The outside earth point of a cast aluminium switch box needs a tag under its screw. The tag makes the point easy to find, and it gives the spring washer a hard face instead of the bare casting. An earth sign 6 mm across will be marked on it later and must stay visible beside the screw's 8 mm head.

Measured from the screw's axis, the flat pad on the box reaches 18 mm to one side, 6 mm to the other and 8 mm down. An overhanging rim begins 12 mm above. The screw is an M4 × 8. It also has to hold a 0.9 mm spring washer and the site's cable lug, 0.8 mm thick, and at least 5 mm of it must remain in the thread.

The box is hosed down, and hands and cables pass close by. We build 3,000 boxes a year, with one tag each.

A flat piece of stainless 304 is enough: it doesn't rust under the hose, and it is harder than the aluminium the spring washer would otherwise dig into. It is laser-cut and tumbled, with no bends.

The screw's length limits the thickness. With a 0.8 mm tag, the washer and the cable lug, 8 − 0.8 − 0.9 − 0.8 = 5.5 mm remains in the thread.

The round end has a radius of 5.5 mm about a 4.5 mm hole, so it is wider than the screw's head and still inside the pad's short side. The other end has a radius of 3.5 mm, 13 mm from the hole. A 6 mm sign fits there and begins 10 mm from the screw's axis, well clear of the head. The tag ends 16.5 mm from that axis, and the pad supports it to the tip.

Straight sides run tangent into both rounds, so there is no corner to catch a hand or a cable.

CAD program (CadQuery, mm):

```python
"""Earth tag."""

from math import asin, cos, degrees, radians, sin
import cadquery as cq

TAG_T, TAG_L = 0.8, 13


def polar(r, angle):
    return r * cos(radians(angle)), r * sin(radians(angle))


a = 90 + degrees(asin(2 / TAG_L))
(x, y), (u, v) = polar(5.5, a), polar(3.5, a)

result = (
    cq.Workplane("XY")
    .moveTo(x, -y)
    .threePointArc((5.5, 0), (x, y))
    .lineTo(u - TAG_L, v)
    .threePointArc((-TAG_L - 3.5, 0), (u - TAG_L, -v))
    .close()
    .moveTo(0, 0)
    .circle(2.25)
    .extrude(TAG_T)
)
```
